In a pipe cutter, the blade turns on a bush between two cast body halves. This part carries the bush and takes the pull of the screw that clamps the halves together.

Measured along the pivot axis from the floor of a hexagonal pocket in one half:
- The pocket is 10.3 mm across flats at its floor and 2.8 mm deep, outward.
- Bores of 8.0 mm run through both halves and the bush.
- The bush lies from 6.8 to 9.6 mm.
- The head of an M5 × 8 screw seats on the other half at 15.2 mm.

The blade loads the bush with up to 6.5 kN across the axis. The screw must clamp the halves, not this part, and only one screwdriver should be needed. Nothing may stand out of the pocket. Quantity: 50,000 a year.

The part is a long nut: a plain shank for the cross load, a thread inside it for the clamp, and a head that cannot turn. That shape suits cold heading in bolt steel 23MnB4, followed by drilling, tapping, heat treatment to class 10 and blackening.

The shank is 7.9 mm, for 0.1 mm of play in the bores. It is 14.5 mm long, 0.7 mm short of the screw's seat, so the screw head lands on the casting and really clamps.

The head is a hexagon of 10 mm across flats and 2.5 mm high, which the pocket holds and hides.

The screw enters by 7.3 mm. The thread is 9.5 mm deep in a 12 mm hole, so the screw cannot bottom. The hole passes both sides of the bush, which leaves a ring of 7.9 over 5 mm, or 29 mm². In double shear that carries 3250/29 = 112 MPa, low for this steel.

The model, in FreeCAD:

```python
"""Pivot sleeve."""

from math import cos, radians, sin, tan
import FreeCAD as App
import Part
from FreeCAD import Vector

PIVOT_D = 8
PIVOT_PLAY = 0.1
SLEEVE_AF = 10
SLEEVE_HEAD = 2.5
SLEEVE_L = 14.5
PIVOT_SCREW_D = 5
SLEEVE_DRILL = 4.2
SLEEVE_TAP_DEPTH = 9.5
SLEEVE_DRILL_DEPTH = 12


def drilled_and_tapped(z):
    """A blind tapped hole downward from z, with the drill's point."""
    point = SLEEVE_DRILL / 2 / tan(radians(59))
    tap = Part.makeCylinder(
        PIVOT_SCREW_D / 2, SLEEVE_TAP_DEPTH, Vector(0, 0, z - SLEEVE_TAP_DEPTH)
    )
    drill = Part.makeCylinder(
        SLEEVE_DRILL / 2,
        SLEEVE_DRILL_DEPTH - SLEEVE_TAP_DEPTH,
        Vector(0, 0, z - SLEEVE_DRILL_DEPTH),
    )
    tip = Part.makeCone(
        0, SLEEVE_DRILL / 2, point, Vector(0, 0, z - SLEEVE_DRILL_DEPTH - point)
    )
    return tap.multiFuse([drill, tip]).removeSplitter()


corner_r = SLEEVE_AF / cos(radians(30)) / 2
corners = [
    Vector(corner_r * cos(radians(a)), corner_r * sin(radians(a)), -SLEEVE_HEAD)
    for a in range(0, 360, 60)
]
head = Part.Face(Part.makePolygon(corners + corners[:1])).extrude(
    Vector(0, 0, SLEEVE_HEAD)
)

barrel = Part.makeCylinder((PIVOT_D - PIVOT_PLAY) / 2, SLEEVE_L)
top_edges = [e for e in barrel.Edges if e.BoundBox.ZMin > SLEEVE_L - 0.01]
barrel = barrel.makeFillet(0.3, top_edges)

sleeve = head.fuse(barrel).removeSplitter().cut(drilled_and_tapped(SLEEVE_L))

result = sleeve
Part.show(result)
```
